- This shell closes the top of a vacuum pump's wide body and joins it to the inlet flange.
- Heights are measured down from its top face, which meets the flange's neck.
- Flange: a spigot 155.5 mm across and 2 mm long enters from above.
- Body below: 252 mm outside, 2 mm wall, upper edge 68 mm down.
- Cooling tube, 10 mm, brazed outside: one run lies on a 192 mm diameter, its middle 37 mm down. From there it crosses outward to a 252 mm diameter, reached at 55 mm.
- Inside, the open valve plate swings down to 48 mm, within 76 mm of the axis.
- Load: 1 bar from outside, with high vacuum and traces of oil vapour inside.
- Quantity: 300 a year.

The shoulder has to step from a 156 mm hole to a 252 mm body and offer the cooling tube a 192 mm cylinder on the way. I spin it from 2 mm 304L sheet.

From the hole it runs out flat, turns down into the 192 mm neck, slopes outward at 20° under the crossing tube and ends in the 252 mm rim. It only ever widens downward, so it comes off a one-piece former. The former's corners have 10 mm radii, five times the sheet, which spares the metal a sharp bend.

The neck is 188 mm inside and leaves the valve plate 18 mm all round. The last 4 mm of the rim are straight, so that it meets the body edge to edge.

Even as a long tube of 125 mm mean radius, the wall would buckle only at 193,000 / 3.64 × (2/125)³ = 0.22 MPa, twice the atmosphere.

CAD program (build123d, mm):

```python
"""Shoulder, drawn upside down: z runs towards the body from the underside of the flat top, so the top face lies at z = -2."""

from math import radians, tan
from build123d import *

TOP = 588
FLANGE_H = 46
LIP_R, LIP_H = 78, 8  # weld neck
WALL = 2
BULGE_R = 126
NECK_R = 96
SHOULDER_Z = 466
EAVES_Z, SHOULDER_SLOPE, SHOULDER_BLEND = 477, 20, 10
NECK_Z = TOP - FLANGE_H - LIP_H - WALL


def mandrel(points, blend):
    with BuildLine() as line:
        FilletPolyline(*points, radius=blend)
    return line.wire()


SHOULDER = mandrel([(LIP_R, 0), (NECK_R - WALL, 0), (NECK_R - WALL, NECK_Z - EAVES_Z - (BULGE_R - NECK_R) * tan(radians(SHOULDER_SLOPE))),
                    (BULGE_R - WALL, NECK_Z - EAVES_Z), (BULGE_R - WALL, NECK_Z - SHOULDER_Z)], SHOULDER_BLEND)
inside = SHOULDER
t = WALL

with BuildPart() as shell:
    with BuildSketch(Plane.XZ):
        with BuildLine():
            add(inside)
            offset(amount=t, side=Side.RIGHT)
        make_face()
    revolve(axis=Axis.Z)

result = shell.part
```
